We need the outer shell of a twin-tube oil damper, 20,000 a year. Take the base cap's rim face as zero, up as positive.

- Foot: stands in the cap's 45 degree flare, which is 38.9 mm wide at zero and narrows downward. The joint must be oil-tight.
- Outside: an adjuster sleeve of 38.4 mm bore slides over the painted shell and covers it up to 58 mm.
- Inside: a 30 mm cylinder tube. The space around it is the reservoir and needs at least 30 cm³ over 165 mm.
- Top: a 35.4 mm guide flange lies from 163.2 to 174.2 mm, then a seal up to 176.7 mm. The seal has a 33.9 mm steel insert and a 35.9 mm rubber rim.

The shell must hold guide and seal down for life against 3.2 kN. Reservoir pressure reaches 6 bar, and a rubber bumper lands on the top with up to 1.7 kN.

Drawn S355 tube of 38 × 1.5 mm fits under the sleeve with room for paint. It leaves 255 mm² around the cylinder, or 42 cm³ over 165 mm. S355 also welds well.

The foot has a 1 mm bevel at 45 degrees, so it lands on the cap's flare for a resistance weld all round.

The top 17 mm is bored to 35.5 mm. Guide and seal need that fit; the rest stays as drawn.

After filling, the mouth is rolled inward to a 29 mm opening. This rim is 1.3 mm thick and covers the seal's steel insert by 2.4 mm all round. Taken as a cantilever with 2 mm of lever, 3.2 kN bends it to about 205 MPa, under the steel's 355. No thread or snap ring is needed, but the damper can't be reopened. The outer corner is rounded to 1.5 mm.

The part in FreeCAD (millimetres):

```python
"""Outer tube. It stands on z = 0 with its foot, 1.46 mm below the cap's rim face.
Places named ..._X count from the centre of the damper's lower eye, 30 mm below that face."""

from math import sqrt
import FreeCAD as App
import Part
from FreeCAD import Vector

EDGE = 0.5
FINE_EDGE = 0.3
CAP_X = 15
CAP_T = 2.5
CAP_H = 15
CAP_RIM_D = 45
TUBE_D, TUBE_WALL, TUBE_END_X = 38, 1.5, 208
WELD_BEVEL, MOUTH_D, MOUTH_L, RIM_T, RIM_BORE = 1, 35.5, 17, 1.3, 29
FLARE_R = CAP_RIM_D / 2 + EDGE - CAP_T * sqrt(2)  # where the inside of the cap's 45 degree flare meets its rim
TUBE_X = CAP_X + CAP_H - (FLARE_R - TUBE_D / 2) - WELD_BEVEL

length, r = TUBE_END_X - TUBE_X, TUBE_D / 2
rim_r = RIM_T + 0.2

rim_start = Vector(r, 0, length - rim_r)
rim_mid = Vector(r - rim_r + rim_r / sqrt(2), 0, length - rim_r + rim_r / sqrt(2))
rim_end = Vector(r - rim_r, 0, length)
rim = Part.Arc(rim_start, rim_mid, rim_end).toShape()  # the rim, rolled shut after filling

outline = Part.makePolygon([
    rim_end,
    Vector(RIM_BORE / 2, 0, length),
    Vector(RIM_BORE / 2, 0, length - RIM_T),
    Vector(MOUTH_D / 2, 0, length - RIM_T),
    Vector(MOUTH_D / 2, 0, length - MOUTH_L),
    Vector(r - TUBE_WALL, 0, length - MOUTH_L - FINE_EDGE),
    Vector(r - TUBE_WALL, 0, 0),
    Vector(r - WELD_BEVEL, 0, 0),
    Vector(r, 0, WELD_BEVEL),
    rim_start,
])

profile = Part.Face(Part.Wire([rim] + outline.Edges))
result = profile.revolve(Vector(0, 0, 0), Vector(0, 0, 1), 360)
Part.show(result)
```
